The hub joins a small gear motor to the toothed nylon wheel that pulls a carriage along a belt. The motor's 4 mm shaft has a flat 1.5 mm from its axis, which starts 3.2 mm from the motor's face and ends at 10 mm. The wheel covers 3.2 to 10.2 mm from the same face. It is 18.2 mm across at the roots of its teeth, and needs at least 2 mm of nylon inside them. Peak torque is 0.48 N m in both directions, with frequent reversals. The hub must stay put along the shaft, yet come off with a hand key so that the motor can be changed; a hole through the wheel can admit the key. It runs in dry rooms. Five a year are wanted.

Reversing torque would soon wear a D-bore in nylon. The flat's edge is 1.3 mm from its middle, so 0.48 N m presses there with 480 / 1.3 = 370 N over a few square millimetres. Brass takes that, and it broaches cleanly.

The outside is hexagon bar, 10 mm across flats, left as drawn. It keys the wheel over a much larger face. On its 242 mm² the bond sees only 480 / (5 × 242) = 0.4 MPa. The corners reach 11.5 mm across, well inside the 14.2 mm that the wheel allows.

The hub is as long as the wheel, 7 mm. The D-bore has 0.04 mm of play and a cone at each end, so either end can go on first. An M3 set screw at mid-length bears on the shaft's flat. It keeps the hub in place, while the D-bore carries the torque.

The part in build123d (millimetres):

```python
"""Wheel hub. z = 0 is its end nearer the motor, 3.2 mm from the motor's face; z runs away from the motor."""

from build123d import *

HEX_PLAY = 0.04
SHAFT_D, SHAFT_FLAT = 4, 1.5  # the motor's shaft: diameter, and the flat's distance from the axis
DRIVE_AF = 10
WHEEL_Z = (24.8, 31.8)  # the wheel's two faces, as heights on the carriage; only their difference counts here
Y = Vector(0, 1, 0)
Z = Vector(0, 0, 1)
CUT = Mode.SUBTRACT
WHEEL_FACE = WHEEL_Z[1] - WHEEL_Z[0]


def facing(point, way):
    """A place at the point whose z axis points that way."""
    return Location(Plane(Vector(point), z_dir=way))


def boss(points, way, d, length, mode=Mode.ADD):
    """Cylinders that start at the points and run that way."""
    with Locations(*[facing(p, way) for p in points]):
        Cylinder(d / 2, length, align=(Align.CENTER, Align.CENTER, Align.MIN), mode=mode)


def bore(points, way, d, depth):
    boss(points, way, d, depth, CUT)


def cone(points, way, d, end_d, length, mode=CUT):
    """Countersinks and lead-ins: d across at the points, end_d further on."""
    with Locations(*[facing(p, way) for p in points]):
        Cone(d / 2, end_d / 2, length, align=(Align.CENTER, Align.CENTER, Align.MIN), mode=mode)


def hexagon(plane, across_flats, rotation=0):
    with BuildSketch(plane) as sketch:
        RegularPolygon(across_flats / 2, 6, major_radius=False, rotation=rotation)
    return sketch.sketch


def d_section(plane, grow=0.0):
    """The section of a D-shaft; the flat looks along the plane's y."""
    with BuildSketch(plane) as sketch:
        Circle((SHAFT_D + grow) / 2)
        with Locations((0, SHAFT_FLAT + grow / 2)):
            Rectangle(SHAFT_D, SHAFT_D, align=(Align.CENTER, Align.MIN), mode=CUT)
    return sketch.sketch


def d_bore(height, play, angle=0):
    """A D-bore along z, with lead-ins."""
    extrude(d_section(Plane.XY.rotated((0, 0, angle)), play), height, dir=Z, mode=CUT)
    cone([(0, 0, 0)], Z, SHAFT_D + 0.6, SHAFT_D - 1.2, 0.9)
    cone([(0, 0, height)], -Z, SHAFT_D + 0.6, SHAFT_D - 1.2, 0.9)


length = WHEEL_FACE
screw_z = WHEEL_FACE / 2

with BuildPart() as part:
    extrude(hexagon(Plane.XY, DRIVE_AF), length)
    d_bore(length, HEX_PLAY)
    bore([(0, SHAFT_FLAT - 0.5, screw_z)], Y, 3, DRIVE_AF)

result = part.part
```
